- Turns the wave generator of a robot's shoulder reducer; driven by a belt, held by a brake.
- Datum: the reducer's flange face, positive into the reducer; mm.
- Two sealed ball bearings (698-2RS), 8 × 19 × 6, at −14 to −8 and −2 to 4, with a spacer between their inner rings.
- Pulley and brake disc: Ø8 D-shaped bores, hubs from −14 to −36, belt centred at −19.
- Wave generator: Ø6 D-shaped bore, hub from 5.5 to 11.5.
- Both D bores have flats 0.5 mm deep. All hubs must be clamped, without loading the balls sideways.
- Peak torque 0.76 N m, belt pull 60 N, about 1,800 rpm.
- Grease on the reducer's side, dry on the other. 800 a year.

A slim stepped shaft is turned from C45 bar. The bought bearings and hubs set its diameters, and stresses are low. The belt bends it by 60 N × 8 mm at the outer bearing, about 10 MPa. At the Ø6 end, hollowed by a thread, 0.76 N m makes about 19 MPa of shear.

A Ø10 collar from 4 to 5.5 is the one fixed shoulder. An M4 end screw pulls brake disc, pulley, inner rings and spacer against its one side. An M3 screw pulls the wave generator against the other. Their heads, Ø7.6 and Ø5.7, are narrower than the hubs' bores, so each screw needs a hardened washer: Ø10 × 1.5 under the M4, Ø7.5 × 1 under the M3. The clamping force passes only through inner rings, spacer and hubs.

Each end stops 0.3 mm inside its last hub, so that the screw clamps the hub and not the shaft.

Milled flats carry the torque. The long one stops at the outer bearing, which keeps a full round seat.

The model, in build123d:

```python
"""J2 input shaft."""

from math import cos, dist, radians, sin, tan
from typing import NamedTuple
from build123d import *

def polar(radius, angle, centre=(0, 0)):
    return centre[0] + radius * cos(radians(angle)), centre[1] + radius * sin(radians(angle))


CENTRE = [(0, 0)]
LEAD_IN = 0.5
PITCH = {3: 0.5, 4: 0.7, 5: 0.8, 8: 0.75}  # M8 is a fine thread
DRILL_POINT = 118


class Reducer(NamedTuple):
    """A strain wave unit with a crossed roller bearing. Its flange stands on z = 0; its small end is at z = length."""
    flange_d: float
    flange: float
    flange_pcd: float
    flange_m: int
    body_d: float
    body: float
    end_d: float
    length: float
    end_pcd: float
    end_m: int
    pilot_d: float
    wave_d: float
    shaft_d: float
    bore: float
    cup: float = 0


SIZE_17 = Reducer(79, 8, 71, 4, 63, 34, 42, 37, 27, 5, 50, 42, 6, 10, 26)  # J2 and J3, long cup of the CSG-17-2UH class; 31 N m rated, 51 average, 70 repeated peak
WAVE_AT = 5.5
WAVE_WIDTH = 6
SHAFT_FLAT = 0.5
PULLEY_FACE, PULLEY_FLANGE = 6.5, 1
PLATE_T = 4
SMALL_PLATE_T = 3
POST, BELT_PLANE = 15, 9  # the belt's middle lies BELT_PLANE ahead of the motor's face
INPUT_BEARING = (8, 19, 6)
HOLDER_IN = 4
HOLDER_OUT = 14
BRAKE_HUB_END = 9
SHAFT_COLLAR_D = 10
NEAR_WALL = (-30, -21)
SADDLE_T = POST + PLATE_T
CHEEK_IN = 48
CHEEK_OUT = 58


def way_of(way):
    return Vector(*[float(way[0] + "1") * (axis == way[1]) for axis in "XYZ"])


def sketch_plane(way, level):
    return {"X": Plane.YZ.offset(level), "Y": Plane.XZ.offset(-level), "Z": Plane.XY.offset(level)}[way[1]]


def spot(way, level, at=(0, 0), turn=0):
    """The place at a point of a face, with z along way and x at the angle turn."""
    plane = sketch_plane(way, level)
    origin = plane.from_local_coords(tuple(at))
    return Location(Plane(origin, plane.from_local_coords(polar(1, turn, at)) - origin, way_of(way)))


def spots(way, level, points):
    return [spot(way, level, at) for at in points]


def outline(*corners):
    """A polygon through corners (u, v) or (u, v, radius)."""
    with BuildSketch() as sketch:
        Polygon(*[corner[:2] for corner in corners], align=None)
        for u, v, *radius in corners:
            if radius and radius[0]:
                fillet(sketch.vertices().sort_by_distance((u, v, 0))[0], radius[0])
    return sketch.sketch


def slab(u0, u1, v0, v1, radius=0):
    return outline((u0, v0, radius), (u1, v0, radius), (u1, v1, radius), (u0, v1, radius))


def prism(sketch, axis, start, end, draft=0, edge=0):
    """A sketch extruded along an axis from start to end. It narrows by draft; edge rounds its far end."""
    way = ("+" if end > start else "-") + axis
    along, plane = way_of(way), sketch_plane(way, start)
    solid = Solid.extrude(plane.location * sketch.face(), along * abs(end - start))
    if draft:
        sides = [face for face in solid.faces() if abs(face.normal_at().dot(along)) < 0.5]
        solid = solid.draft(sides, Plane(plane.origin, z_dir=along), draft)
    if edge:
        solid = solid.fillet(edge, solid.faces().sort_by(Axis((0, 0, 0), along))[-1].edges())
    return solid


def lathe_section(profile):
    """The half section through points (diameter, z) or (diameter, z, chamfer)."""
    with BuildSketch(Plane.XZ) as sketch:
        Polygon(*[(d / 2, z) for d, z in chamfered(profile)], align=None)
    return sketch.sketch


def chamfered(profile):
    points = []
    for k, (d, z, *size) in enumerate(profile):
        if not size:
            points.append((d, z))
            continue
        for other in (profile[k - 1], profile[(k + 1) % len(profile)]):
            share = size[0] / dist((d / 2, z), (other[0] / 2, other[1]))
            points.append((d + (other[0] - d) * share, z + (other[1] - z) * share))
    return points


class Hole(NamedTuple):
    """Holes from a face at level. kind: drill, tap or ream; sink: the diameter of a countersink."""
    name: str
    kind: str
    way: str
    level: float
    at: list
    d: float
    depth: float
    sink: float = 0


class Seat(NamedTuple):
    """Round recesses from mouth to floor. kind: spot (faced or counterbored), mill, bore (H7, with a lead-in),
    line (H7, bored through the seat opposite in the same set-up) or lead-in (the chamfer of such a bore)."""
    name: str
    kind: str
    way: str
    mouth: float
    floor: float
    at: list
    d: float


class Pocket(NamedTuple):
    """An outline milled from mouth to floor; its corners suit the cutter."""
    name: str
    way: str
    mouth: float
    floor: float
    shape: Sketch
    cutter: float


def pilot_hole(hole):
    """Diameter and depth of the drill that goes first."""
    if hole.kind == "tap":
        return round(hole.d - PITCH[hole.d] + 0.01, 1), hole.depth + 2 * PITCH[hole.d]
    return (round(hole.d - 0.2, 1), hole.depth + 1) if hole.kind == "ream" else (hole.d, hole.depth)


def feature_solids(feature):
    if isinstance(feature, Pocket):
        return [prism(feature.shape, feature.way[1], feature.floor, feature.mouth)]
    d = feature.d
    if isinstance(feature, Seat):
        level, depth = feature.mouth, abs(feature.mouth - feature.floor)
        mouth = [(d + 2 * LEAD_IN, 0), (d, -LEAD_IN)] if feature.kind in ("bore", "lead-in") else [(d, 0)]
        profile = [(0, 0), *mouth, (d, -depth), (0, -depth)]
    else:
        level, (drill, deep) = feature.level, pilot_hole(feature)
        mouth = [(feature.sink + 2, 1), (d, (d - feature.sink) / 2)] if feature.sink else [(d, 1)]
        step = [(d, -feature.depth), (drill, -feature.depth)] if drill < d else []
        profile = [(0, 1), *mouth, *step, (drill, -deep), (0, -deep - drill / 2 / tan(radians(DRILL_POINT / 2)))]
    tool = Solid.revolve(lathe_section(profile).face(), 360, Axis.Z)
    return [place * tool for place in spots(feature.way, level, feature.at)]


def machine(features):
    """Takes the features out of the part that is being built."""
    for feature in features:
        add(feature_solids(feature), mode=Mode.SUBTRACT)


BELT_AT = {"J2": NEAR_WALL[1] - NEAR_WALL[0] + SADDLE_T - BELT_PLANE, "J3": CHEEK_OUT - CHEEK_IN + BELT_PLANE}  # behind the reducer's flange
BRAKE_AT = NEAR_WALL[1] - NEAR_WALL[0] + POST + SMALL_PLATE_T
END_PLAY = 0.3  # a shaft ends this far inside its hub, so that the end screw clamps the hub


def shaft_ends(joint):
    last_hub = BRAKE_AT + BRAKE_HUB_END if joint == "J2" else BELT_AT[joint] + PULLEY_FACE / 2 + PULLEY_FLANGE
    return END_PLAY - last_hub, WAVE_AT + WAVE_WIDTH - END_PLAY


def shaft_profile(joint):
    (low, high), d = shaft_ends(joint), INPUT_BEARING[0]
    return [(0, low), (d, low, 0.3), (d, HOLDER_IN), (SHAFT_COLLAR_D, HOLDER_IN), (SHAFT_COLLAR_D, WAVE_AT), (SIZE_17.shaft_d, WAVE_AT), (SIZE_17.shaft_d, high, 0.3), (0, high)]


def shaft_features(joint):
    (low, high), big, small = shaft_ends(joint), INPUT_BEARING[0] / 2, SIZE_17.shaft_d / 2
    return [Hole("Pulley screw", "tap", "-Z", low, CENTRE, 4, 8), Hole("Wave generator screw", "tap", "+Z", high, CENTRE, 3, 6),
            Pocket("Pulley flat", "+X", big, big - SHAFT_FLAT, slab(-8, 8, low - 4, -HOLDER_OUT, 3.2), 6),
            Pocket("Wave generator flat", "+X", small, small - SHAFT_FLAT, slab(-8, 8, WAVE_AT, high + 4, 3.2), 6)]


profile = shaft_profile("J2")
features = shaft_features("J2")

with BuildPart() as piece:
    revolve(lathe_section(profile), Axis.Z)
    machine(features)

result = piece.part
```
